The upright shaft of a quarter-turn air drive needs its upper bearing. When the drive reaches an end stop, the stop pushes the shaft sideways, and about 5.4 kN of that arrives here at 6 bar, or 7.2 kN at the 8 bar limit. In between, the shaft only swings through 90°.

All heights are from the axis of the drive's horizontal 75 mm cylinder. The shaft is steel, 19.9 mm thick. Its bearing seat is a 25 mm hole in the aluminium housing, which rises from the cylinder's wall to a shoulder at 46 mm. Below, a steel stop cam turns with the shaft; its top is at 28 mm. The bearing is laid in along the cylinder and pushed up by hand, before the shaft comes through from below.

It must keep the shaft centred, since an O-ring seals just above it. The air carries some oil and water. Quantity: 3,000 a year.

A shaft that only swings a quarter turn, in oiled air, can run in a plain bush. Acetal slides well on steel and doesn't rust.

The bush fills the height between cam and shoulder: 17.8 mm of the 18 mm, so the cam can't jam against it. Between its 0.7 mm chamfers, 16.4 mm of bore surrounds the shaft. But the housing holds only the upper part of the outside, about 9 mm; below that the thin wall gives way and carries little. So the bore takes nearly all the load over those 9 mm, at some 5,400 / (20 × 9) = 30 MPa. At 8 bar this rises to 40 MPa, about 60% of acetal's yield.

Centring the shaft calls for close fits. The outside is 24.95 mm, with 0.05 mm of play in the seat, so it still goes in by hand. The bore is 20 mm, 0.1 mm over the shaft.

Moulding would need draft. Even half a degree over this length is 0.15 mm a side, more than either fit allows. So the bush is turned from rod.

CAD program (FreeCAD, mm):

```python
"""Upper bearing, upright; z = 0 is its lower end, 28 mm above the cylinder's axis."""

import FreeCAD as App
import Part
from FreeCAD import Vector

JOURNAL_D = 20
CAM_Z = 19
CAM_T = 9
BEARING_D, BEARING_TOP, BEARING_PLAY = 25, 46, 0.05  # the bush stands snug in its seat and centres the shaft against the stops' side load
BEARING_L = BEARING_TOP - CAM_Z - CAM_T - 0.2


def turned_bush(bore, outside, high, edge):
    bush = Part.makeCylinder(outside / 2, high).cut(Part.makeCylinder(bore / 2, high))
    return bush.makeChamfer(edge, [e for e in bush.Edges if isinstance(e.Curve, Part.Circle)])


UPPER_BEARING = (JOURNAL_D, BEARING_D - BEARING_PLAY, BEARING_L, 0.7)

result = turned_bush(*UPPER_BEARING)
Part.show(result)
```
